Stacked 32 mm high, 64 of these sheets form the toothed inner core of a 12-slot servo motor stator, or 192,000 sheets a year. An eight-pole magnet rotor 41.1 mm across turns inside at 3,000 rpm and needs at least 0.4 mm of air. Twelve finished coils slide on from outside, on formers with a window 5.8 mm wide whose feet rest 21.9 mm from the axis, and a yoke ring then closes the core with slots 5.7 mm wide that end 32.35 mm out. The field alternates at 200 Hz, and peak torque pulls each tooth sideways with about 15 N.

Coils that arrive from outside need straight teeth, open at the tip, yet twelve loose teeth would be hard to hold round a 0.45 mm air gap. So the teeth point outward from one ring. Bridges 0.5 mm wide join their shoes. They leak some flux, but they are thin enough to saturate.

The field alternates at 200 Hz, so the core is built from 0.5 mm electrical steel to limit eddy currents. At this number the sheets are stamped from strip with a bonding varnish, which makes the stack one solid piece.

- The bore is 42 mm.
- Teeth are 5.6 mm wide: 0.2 mm free in the former and 0.1 mm in the yoke's slot. They end 32.3 mm out, 0.05 mm short of the slot's floor.
- Shoes are 9 mm wide and end at 21.9 mm, where they carry the formers.
- Corners are rounded 0.25 mm, which spares the punch.

CAD program (FreeCAD, mm):

```python
"""Stator star. Thin bridges join the shoes, on which the bobbins sit."""

import math

import FreeCAD as App
import Part
from FreeCAD import Vector

SHEET = 0.5
SLOTS = 12
STATOR_BORE = 42
BRIDGE, SHOE, TOOTH_WIDTH, TOOTH_TIP, SHEET_CORNER = 0.5, 9, 5.6, 32.3, 0.25
BOBBIN_FOOT = 21.9
SLOT_ANGLES = [k * 360 / SLOTS for k in range(SLOTS)]
TOOTH_ANGLES = [angle + 180 / SLOTS for angle in SLOT_ANGLES]


def turned(point, angle):
    return App.Rotation(Vector(0, 0, 1), angle).multVec(point)


bridge_radius = STATOR_BORE / 2 + BRIDGE
shoe_start = math.sqrt(bridge_radius**2 - (SHOE / 2) ** 2)

# One tooth along +x, from bridge to bridge
tooth = [
    Vector(shoe_start, -SHOE / 2, 0),
    Vector(BOBBIN_FOOT, -SHOE / 2, 0),
    Vector(BOBBIN_FOOT, -TOOTH_WIDTH / 2, 0),
    Vector(TOOTH_TIP, -TOOTH_WIDTH / 2, 0),
    Vector(TOOTH_TIP, TOOTH_WIDTH / 2, 0),
    Vector(BOBBIN_FOOT, TOOTH_WIDTH / 2, 0),
    Vector(BOBBIN_FOOT, SHOE / 2, 0),
    Vector(shoe_start, SHOE / 2, 0),
]
teeth = [[turned(p, angle) for p in tooth] for angle in TOOTH_ANGLES]

edges = []
for k in range(SLOTS):
    middle = turned(Vector(bridge_radius, 0, 0), SLOT_ANGLES[k])
    edges.append(Part.Arc(teeth[k - 1][-1], middle, teeth[k][0]).toShape())
    for start, end in zip(teeth[k], teeth[k][1:]):
        edges.append(Part.LineSegment(start, end).toShape())

star = Part.Face(Part.Wire(edges))
sheet = star.extrude(Vector(0, 0, SHEET))

corners = [e for e in sheet.Edges if e.BoundBox.ZLength > SHEET / 2]
sheet = sheet.makeFillet(SHEET_CORNER, corners)
sheet = sheet.cut(Part.makeCylinder(STATOR_BORE / 2, SHEET + 2, Vector(0, 0, -1)))

result = sheet
Part.show(result)
```
